Datum: vertical axis of a round floor robot; heights from the floor, angles from straight ahead.

- Purpose: covers the infrared senders and receivers behind the bumper ring, and lets their light through.
- Ring: its inner wall has a radius of 167.5 mm at height 35 and narrows downward by 0.6°. Its opening there is 27 mm high, centred at height 35, with round ends centred at 60.5° to each side.
- Senders and receivers: at 0°, ±30° and ±60°, 6.9 mm to each side of those lines, at height 35.
- Fixed light fins stand before them, up to 4.6 mm to each side of those lines. Their flat ends lie 162.4 mm out along the lines at height 12 and lean back by 0.6° above it, and the fins reach up to height 39.5. The ring and window move back 3 mm in a knock and must not touch the fins.
- Knocks from furniture, household cleaners.
- 150,000 a year.

Behind the opening there is little depth: the pane must fit between the ring's wall and the fins, and still move 3 mm. At its lower edge a 1.8 mm pane clears the fins by about 0.2 mm after that travel, straight back. A 2 mm pane would have only 0.01 mm left, which the moulding tolerances use up. Together with the glue film they can use up the 0.2 mm as well, so as drawn the pane may touch the fins in a knock. The fins must be 0.5 mm shorter, ending 161.9 mm out at height 12; that leaves the 1.8 mm pane about 0.7 mm.

I choose polycarbonate, moulded nearly black, in a grade that passes infrared. It stands knocks at this thickness, and the dark tint hides the boards.

The pane lies inside the ring and follows its curve and lean, so it stands back from the ring's outer face, which meets flat furniture first. It overlaps the opening by 1.2 mm all round, which is the bonding ledge. That makes it 29.4 mm high, with full round ends. It has no clips or frame, which would stand in the beams or use up the depth. One piece spans all five viewing directions, so no joint crosses a beam.

CAD program (CadQuery, mm):

```python
"""Front window."""

import math
import cadquery as cq

DRAFT = 0.6  # degrees, on every face over 3 mm high
LEAN = math.tan(math.radians(DRAFT))
BODY_R, HEIGHT, RING_WALL = 170, 60, 2.2
RING_Z = 11.7
BEZEL_Z = 54.4
WINDOW_Z, WINDOW_H, WINDOW_A = 35, 27, 60.5  # angle to the middle of each round end
PANE = 1.8
LEDGE = 1.2


def ring_r(z):
    """The side ring's outside radius: it narrows downward by its draft."""
    return BODY_R - (HEIGHT - z) * LEAN


def lathe(section, start, end):
    """A section in (r, z), turned about Z."""
    return section.revolve(end - start, (0, 0, 0), (0, 1, 0)).rotate((0, 0, 0), (0, 0, 1), start)


def ring_band(inner, outer, z0, z1, start, end):
    """A band that follows the ring's wall, between two offsets from its outside."""
    section = (
        cq.Workplane("XZ")
        .polyline([
            (ring_r(z0) + inner, z0),
            (ring_r(z0) + outer, z0),
            (ring_r(z1) + outer, z1),
            (ring_r(z1) + inner, z1),
        ])
        .close()
    )
    return lathe(section, start, end)


def front_opening(grow):
    half = WINDOW_H / 2 + grow
    inner, outer = ring_r(WINDOW_Z) - RING_WALL - 3, BODY_R + 1
    section = cq.Workplane("XZ").moveTo((inner + outer) / 2, 0).rect(outer - inner, 2 * half)
    band = lathe(section, -WINDOW_A, WINDOW_A)
    end = (
        cq.Workplane("YZ")
        .workplane(offset=inner)
        .moveTo(0, -half)
        .threePointArc((half, 0), (0, half))
        .close()
        .extrude(outer - inner)
        .rotate((0, 0, 0), (0, 0, 1), WINDOW_A)
    )
    return band.union(end).union(end.mirror("XZ")).translate((0, 0, WINDOW_Z))


def pane_band():
    return ring_band(-RING_WALL - PANE, -RING_WALL, RING_Z, BEZEL_Z, -120, 120)


result = front_opening(LEDGE).intersect(pane_band())
```
